Housing for a circuit board on a robot's turning column, which needs IP65. Datum: centre of the mounting pad, on its face.
- Pad: 136 × 164 mm, M5 threads at (±42, 52) and (±30, −66).
- Board: 116 × 82 × 1.6 mm, centred on (0, −17), M3 holes at (±52, ±36) from its own centre. Keep 5 mm free below it for soldered pins, and 30 mm above.
- Cables: seven leads enter from the pad's side at (0, 50), through a grommet for a Ø36 hole in 5 mm metal.
- Lid: flat, 3 mm, M5 holes at (±56, ±70); gasket cord 4 wide and 3 thick, to be squeezed by a third.
- Spatter, water and constant jolts.
- 1,000 a year.

Spatter and jolts rule out a thin shell, and the box needs eight bosses inside, so it is cast in aluminium. Sand casting suits 1,000 a year, with 7 mm walls and a 5 mm floor to match the grommet.

It fills the pad, 136 × 164 mm, and is 50 mm high. The board rests on four bosses 12 mm above the pad, which leaves 7 mm over the floor for the soldered pins. Above the board 36 mm remain.

Four Ø15 corner bosses take the lid's screws. Along the outer edge of the rim a step, 4 mm wide and 2 mm deep, holds the gasket. The lid closes on the metal inside it, so the 3 mm cord is always squeezed to 2 mm.

Top, bottom and board bosses are milled. The mounting screws sit inside, clear of the board.

All eight M5 screws are sealed, as water could otherwise follow them into the box, which would then miss IP65. Those of the lid pass through it inside the gasket, so each has a bonded sealing washer for M5 under its head. The washer is 1 mm thick, which leaves 8 mm of an M5 × 12 screw in the thread. Those of the mounting pass through the floor, so the underside is laid on the pad in liquid sealant, with a closed bead round each mounting hole. Whoever takes the box off must clean both faces and lay new sealant.

The part in CadQuery (millimetres):

```python
"""Converter box."""

import cadquery as cq

LEAD_IN = 0.8
PITCH = {3: 0.5, 5: 0.8}
CLEARANCE = {5: 5.5}


def corners_of(u, v, centre=(0, 0)):
    return [(centre[0] + a * u, centre[1] + b * v) for a, b in ((1, 1), (-1, 1), (-1, -1), (1, -1))]


def tapped(level, points, d, depth):
    """Cutters for blind tapped holes that open upward at `level`; d is the thread's size."""
    core = (d - PITCH[d]) / 2
    deeper = depth + 2 * PITCH[d]
    one = (
        cq.Workplane("XZ")
        .polyline([(0, 0), (d / 2, 0), (d / 2, -depth), (core, -depth), (core, -deeper), (0, -deeper - 0.6 * core)])
        .close()
        .revolve(360, (0, 0), (0, 1))
        .val()
    )
    return cq.Workplane("XY", origin=(0, 0, level)).pushPoints(points).eachpoint(one)


BOX_SCREWS, BOX_INLET = [(-42, 52), (42, 52), (-30, -66), (30, -66)], (0, 50)
BOX_HALF = (68, 82)
BOX_HEIGHT = 50
BOX_WALL = 7
BOX_FLOOR = 5
GASKET_WIDTH = 4
GASKET_GAP = 2
BOARD_CENTRE = (0, -17)
BOARD_LIFT = 12
BOARD_SCREWS, LID_SCREWS = corners_of(52, 36, BOARD_CENTRE), corners_of(56, 70)
BOX_INLET_D = 36


def box_block(inset, low, high):
    return (
        cq.Workplane("XY", origin=(0, 0, low))
        .rect(2 * (BOX_HALF[0] - inset), 2 * (BOX_HALF[1] - inset))
        .extrude(high - low)
        .edges("|Z")
        .fillet(12 - inset)
    )


def make_converter_box():
    cavity = box_block(BOX_WALL, BOX_FLOOR, 2 * BOX_HEIGHT).faces("<Z").edges().fillet(2)
    lid_posts = cq.Workplane("XY").pushPoints(LID_SCREWS).circle(15 / 2).extrude(BOX_HEIGHT)
    board_posts = cq.Workplane("XY").pushPoints(BOARD_SCREWS).circle(8 / 2).extrude(BOARD_LIFT)
    # each within a closed bead of sealant on the pad
    screw_holes = cq.Workplane("XY").pushPoints(BOX_SCREWS).circle(CLEARANCE[5] / 2).extrude(BOX_FLOOR)
    inlet = cq.Workplane("XY").center(*BOX_INLET).circle(BOX_INLET_D / 2).extrude(BOX_FLOOR + 1)

    return (
        box_block(0, 0, BOX_HEIGHT - GASKET_GAP)
        .union(box_block(GASKET_WIDTH, 0, BOX_HEIGHT))  # ledge of the gasket
        .cut(cavity)
        .union(lid_posts)
        .union(board_posts)
        .cut(inlet)
        .faces("<Z")
        .edges(cq.selectors.RadiusNthSelector(-1))
        .chamfer(LEAD_IN)
        .cut(screw_holes)
        .cut(tapped(BOARD_LIFT, BOARD_SCREWS, 3, 6))
        .cut(tapped(BOX_HEIGHT, LID_SCREWS, 5, 12))  # the lid's screws have bonded sealing washers
    )


result = make_converter_box()
```
